- Middle section of the top of a small indoor cabinet, on which a screen and printer stand.
- Datum: centreline and rear edge. The top is 500 deep.
- At 400 either side of the centreline it butts against an end band, flush above and below; the bands take whatever thickness this panel has. They come bored for 8 x 40 dowels at mid-thickness, 58, 186, 314 and 442 from the rear edge.
- The bands rest on the cabinet's sides, whose inner faces are 868 apart.
- A back rail supports the underside. Its connectors stand 14.5 from the rear edge, 224 either side of centre.
- The front edge is unsupported. A hinged front below it needs the sag under a 75 kg spread load to stay below 3.6.
- Painted surroundings, heated room. 10,000 a year.

The sag limit sets the thickness. Treated as a simple strip 868 long and 500 deep, 25 mm MDF sinks 3.2 mm under 736 N, while 18 mm would sink 8.6. So it is an 800 x 500 x 25 panel, sawn, bored and painted.

MDF gives clean edges for paint. Every edge has a 0.5 chamfer, so the joint with each band shows as a fine, deliberate V and hides a small step.

Each end has four 8 mm holes, 21 deep: half a 40 mm dowel and 1 mm to spare for glue. Underneath, two 5 mm holes take the bolts that the back rail's connectors grip. They are 12 deep, which leaves 13 mm of board above them and nothing showing on top.

CAD program (CadQuery, mm):

```python
"""Top panel. The origin is its centre: the rear edge is at y = +250, the underside at z = -12.5."""

import cadquery as cq

THICK = 25
TOP_W = 1000
TOP_D = 500
TOP_BEHIND = 2
BAND_W = 100
SEAM = 0.5
DEPTH = 486
BOLT_HOLE = 5
FACE_DEEP = 12
TOP_DOWEL_D = 8
TOP_DOWEL_L = 40
SIDES = (-1, 1)
REAR = DEPTH / 2
TOP_Y, SEAM_X = REAR + TOP_BEHIND - TOP_D / 2, TOP_W / 2 - BAND_W
BACK_Y = REAR - THICK / 2


def pair(offset, middle=0):
    return [middle - offset, middle + offset]


TOP_CAMS = [(x, BACK_Y - TOP_Y) for x in pair(224)]
SEAM_DOWELS = [(y, 0) for y in pair(64) + pair(192)]

top = cq.Workplane("XY").box(2 * SEAM_X, TOP_D, THICK).edges().chamfer(SEAM)

bolt_holes = (
    cq.Workplane("XY", origin=(0, 0, -THICK / 2))
    .pushPoints(TOP_CAMS)
    .circle(BOLT_HOLE / 2)
    .extrude(FACE_DEEP)
)
top = top.cut(bolt_holes)

for s in SIDES:
    dowel_holes = (
        cq.Workplane("YZ", origin=(s * SEAM_X, 0, 0))
        .pushPoints(SEAM_DOWELS)
        .circle(TOP_DOWEL_D / 2)
        .extrude(-s * (TOP_DOWEL_L / 2 + 1))
    )
    top = top.cut(dowel_holes)

result = top
```
